- Turns by hand to hold down the lid of a drone's hopper. It must stay where it is left, under vibration.
- Seat: the flat head of an M4 rivet nut in the hopper's roof. This is the datum, and the part turns about the nut's axis.
- The lid's top is 27.5 above the seat; its edge is rounded by 5, so the flat begins about 19 from the axis. Its rim, lower down, comes to 13. A foam seal pushes the lid up with about 25 N.
- An M4 button screw and a disc spring, 8 in diameter, give the friction. Thread locker keeps the screw from turning with the part. A hex key must reach them from above.
- Used with gloves; sun, dust and washing.
- 200 a year.

The part is a hollow post with a finger on top. Glass-filled nylon keeps its shape under the screw's steady pressure, and moulding gives the hollow form at once.

The post is 22 in diameter. Its floor is 4 thick and carries the spring and screw head; the open bore above lets the key in. The finger's underside is 27.7 above the seat, just over the lid, so the foam holds the lid against it. A bevel of about 4 × 3 along the lower edge lets the finger ride up onto a lid that stands high.

The finger reaches 45 from the axis, about 26 over the lid's flat top, and is 24 wide, enough for a gloved thumb. A pocket 5.3 deep from above leaves walls of about 3. That avoids a thick lump that would sink in cooling. Bore and pocket both open upward, with draft, so the mould needs no slides.

They also catch water and dust. Without a drain the post would be a cup 32 deep, and what washing leaves in it would stand on the spring and screw. So the floor has two drain holes of 2, 6 from the axis: they come out just beside the rivet nut's head, which is 10 across and holds the post 0.5 off the roof, so that the water can run out below. They lie along the mould's draw.

The model, in CadQuery:

```python
"""Catch. A turn button; its finger points along x."""

import cadquery as cq

CATCH_D = 22
CATCH_H = 27.7
CATCH_TOP = 36
CATCH_REACH = 45
CATCH_FLOOR = 4
DRAIN_D = 2
DRAIN_Y = 6  # between the rivet nut's head and the bore's wall


def outline(z, inset):
    """The finger's rounded outline at height z, drawn in by inset."""
    r = CATCH_D / 2
    return (
        cq.Sketch()
        .rect(CATCH_REACH + r + 1 - 2 * inset, CATCH_D + 2 - 2 * inset)
        .vertices()
        .fillet(9 - inset)
        .moved(cq.Location(((CATCH_REACH - r - 1) / 2, 0, z)))
    )


def turned(half_section):
    return cq.Workplane("XZ").polyline(half_section).close().revolve(360, (0, 0), (0, 1))


def catch_hull():
    """The finger's lower edge is bevelled, to ride up on what it holds down."""
    r = CATCH_D / 2
    finger = (
        cq.Workplane("XY")
        .placeSketch(outline(CATCH_H, 4), outline(CATCH_H + 3, 0.15), outline(CATCH_TOP, 0))
        .loft(ruled=True)
    )
    return finger.union(turned([(0, 0), (r - 0.5, 0), (r, CATCH_H + 4), (0, CATCH_H + 4)]))


hull = catch_hull()
rivet_hole = turned([(0, 0), (2.15, 0), (2.2, CATCH_FLOOR), (0, CATCH_FLOOR)])
bore = (
    turned([(0, CATCH_FLOOR), (CATCH_D / 2 - 3.5, CATCH_FLOOR), (CATCH_D / 2 - 3, CATCH_TOP), (0, CATCH_TOP)])
    .faces("<Z")
    .edges()
    .fillet(1)
)
pocket = cq.Workplane("XY").placeSketch(outline(CATCH_TOP, 3.4)).extrude(-5.3, taper=2)
# drains, cut past the rounded edge of the floor
drain = turned([(0, 0), (DRAIN_D / 2, 0), (DRAIN_D / 2 + 0.05, CATCH_FLOOR + 1), (0, CATCH_FLOOR + 1)])

result = (
    hull.cut(bore)
    .cut(rivet_hole)
    .cut(pocket)
    .cut(drain.translate((0, -DRAIN_Y, 0)))
    .cut(drain.translate((0, DRAIN_Y, 0)))
)
```
